Hold a 400 ml ink tank and its pump upright inside a small robot. Measure from the chassis floor and from the plane of the tank's and pump's back faces; y runs along that plane, and x points away from them.

The tank stands on the floor on the minus x side. It is 80 wide about y 0, 44 deep and 135 tall, with M4 threads in its back at y ±24, z 28 and 92. The pump has M3 threads at y 104, z 28 and 56, and doesn't reach the floor. The floor has M4 threads at x 14; y −24, 46 and 116. Full, the two weigh about 0.6 kg. Allow for a knock of three times that weight, 18 N fore and aft at z 67. Ink may drip on it. Quantity: 120 a year.

The floor already carries the tank's weight, so the bracket only stops it from tipping and carries the light pump. An angle does that: an upright face 105 mm high for both units, and a foot 22 mm deep on the free side, where a driver reaches the three floor screws.

I use 2 mm 5052-H32 sheet, which bends well at a 2 mm inside radius and stands up to ink without paint. In a knock the fold sees 18 × 67 = 1,200 N mm over a width of 164 mm: 1,200 / (164 × 2² / 6) = 11 MPa. It needs no ribs.

The face runs from y = −36 to 128, far enough to take in the tank's outer screws and the pump's, but not the tank's full width. Clearance holes of 4.5 and 3.4 mm let both units be screwed on from behind at the bench. The two top corners are cut off at 8 mm. One laser blank and one bend make it.

CAD program (build123d, mm):

```python
"""Ink bracket. An angle that carries the ink tank and the pump; its origin is at the foot of the face that they lie on."""

from build123d import *

SHEET_T = 2
BEND_R = 2
INK_WALL_Y, INK_WALL_H, INK_FOOT = (-36, 128), 105, 22
TANK_SCREWS = [(s * 24, z) for s in (-1, 1) for z in (28, 92)]
PUMP_SCREWS = [(104, 28), (104, 56)]
INK_FOOT_SCREWS = [(14, y) for y in (-24, 46, 116)]
CLEAR = {2.5: 2.9, 3: 3.4, 4: 4.5, 5: 5.5, 6: 6.6}
DOWN = (Align.CENTER, Align.CENTER, Align.MAX)


def facing(origin, way):
    return Plane(origin, z_dir=way).location


def bore(d, depth):
    Cylinder(d / 2, depth, align=DOWN, mode=Mode.SUBTRACT)


def folded(*points):
    """The section of bent sheet whose middle runs through these corners."""
    with BuildSketch() as section:
        with BuildLine() as middle:
            FilletPolyline(*points, radius=BEND_R + SHEET_T / 2)
        trace(middle.line, line_width=SHEET_T)
    return section.sketch.clean()


y0, y1 = INK_WALL_Y
with BuildPart() as bracket:
    angle = folded((SHEET_T / 2, INK_WALL_H), (SHEET_T / 2, SHEET_T / 2), (INK_FOOT, SHEET_T / 2))
    extrude(Plane.XZ.offset(-y0) * angle, amount=y1 - y0, dir=(0, 1, 0))
    chamfer(bracket.edges().filter_by(Axis.X).group_by(Axis.Z)[-1], 8)
    with Locations(*INK_FOOT_SCREWS):
        Hole(CLEAR[4] / 2)
    for size, points in ((4, TANK_SCREWS), (3, PUMP_SCREWS)):
        with Locations(*[facing((SHEET_T, y, z), (1, 0, 0)) for y, z in points]):
            bore(CLEAR[size], SHEET_T)

result = bracket.part
```
